At the end of a granite guide a belt turns round an idler. Two equal brackets carry its axle, one on each side; please design that bracket.

Take the guide's top and its vertical end face as datums. The axle's middle lies 112 mm above the top and 23 mm outside the end face. It is 12 mm thick, 11.9 mm at the ends that the brackets hold, and each end has an M6 thread across it. The bracket's middle plane is 23 mm from the belt's, and the pulley reaches 14.5 mm. The end face offers each bracket two M8 threads, 23 and 93 mm below the top.

The belt pulls the axle towards the guide with up to 1,920 N, shared by both brackets. To fit and tension it, the axle must move at least 9 mm along the guide and stay put. A cover stands 125 mm outside the end face. We need 80 a year.

The axle sits above the stone and the threads below its top, so the bracket is an upright cheek that hangs down the end face. Milling it from 6061 plate takes two set-ups, and 15 mm of thickness leaves 1 mm beside the pulley.

A 12 mm slot lets the axle slide 14 mm. A 6.6 mm hole from the outer edge takes an M6 screw into the axle, which draws it back against the belt and holds it.

The head is 46 mm deep round the slot. Lower down the cheek narrows to 25 mm, so ordinary M8 screws reach the stone. The belt tips it about the guide's top edge: 960 N × 112 mm, held by the lower screw 93 mm below, pulls that screw with 1,160 N. The weakest section is at the upper screw hole, where only 6 mm of the thickness is left. If the lower screw held alone, it would see about 130 MPa, roughly half of the alloy's yield. A large radius eases the step between the two depths.

The model, in OpenSCAD:

```openscad
// Y idler bracket. Two of them stand on the guide's near end.
//
// The origin is the axle's middle, in the bracket's middle plane: x points to the guide, whose end face is at x = 23, and y points up, with the guide's top at y = -112.

$fn = 96;

SHAFT_D = 12;
IDLER_SLIDE = 14;
IDLER_CHEEK_T = 15;
IDLER_HALF = 23;
IDLER_TOP = 15;
CLEAR_6 = 6.6;
CLEAR_8 = 9;
eps = 0.01;

BRACKET_GRIP = 25;  // under the M8 screws that go into the guide's ends
Y_BRACKET_SCREWS = [-135, -205];

back = IDLER_HALF - BRACKET_GRIP;
bottom = Y_BRACKET_SCREWS[1] - 15;

function unit(v) = v / norm(v);
function xy(c) = [c[0], c[1]];

// The points of an arc of the given radius in the corner p, between its neighbours.
function rounded(before, p, after, radius) =
    let (
        a = unit(before - p),
        b = unit(after - p),
        half = acos(a * b) / 2,
        middle = p + unit(a + b) * radius / sin(half),
        start = p + a * radius / tan(half) - middle,
        from = atan2(start[1], start[0]),
        turn = -sign(cross(a, b)) * (180 - 2 * half),
        steps = ceil($fn * abs(turn) / 360)
    )
    [for (i = [0 : steps])
        let (angle = from + turn * i / steps)
        middle + radius * [cos(angle), sin(angle)]];

// A face through corners [u, v], or [u, v, radius] where they are rounded.
module outline(corners) {
    n = len(corners);
    polygon([
        for (i = [0 : n - 1])
            let (c = corners[i])
            each len(c) > 2
                ? rounded(xy(corners[(i + n - 1) % n]), xy(c), xy(corners[(i + 1) % n]), c[2])
                : [c]
    ]);
}

// A hole along x, from a face that looks to the left.
module drill(x, y, d, depth) {
    translate([x - eps, y, 0])
        rotate([0, 90, 0])
            cylinder(d = d, h = depth + 2 * eps);
}

module slot(width, travel) {
    hull()
        for (x = [-travel / 2, travel / 2])
            translate([x, 0])
                circle(d = width);
}

// The slot for the axle, and the hole for the screw that draws it back.
module idler_cheek(corners) {
    difference() {
        linear_extrude(height = IDLER_CHEEK_T, center = true)
            difference() {
                outline(concat(corners, [
                    [IDLER_HALF, IDLER_TOP, 4],
                    [-IDLER_HALF, IDLER_TOP, 4]
                ]));
                slot(SHAFT_D, IDLER_SLIDE);
            }
        drill(-IDLER_HALF, 0, CLEAR_6, IDLER_HALF);
    }
}

difference() {
    idler_cheek([
        [-IDLER_HALF, -80, 20],
        [back, -120, 20],
        [back, bottom, 3],
        [IDLER_HALF, bottom]
    ]);
    for (y = Y_BRACKET_SCREWS)
        drill(back, y, CLEAR_8, BRACKET_GRIP);
}
```
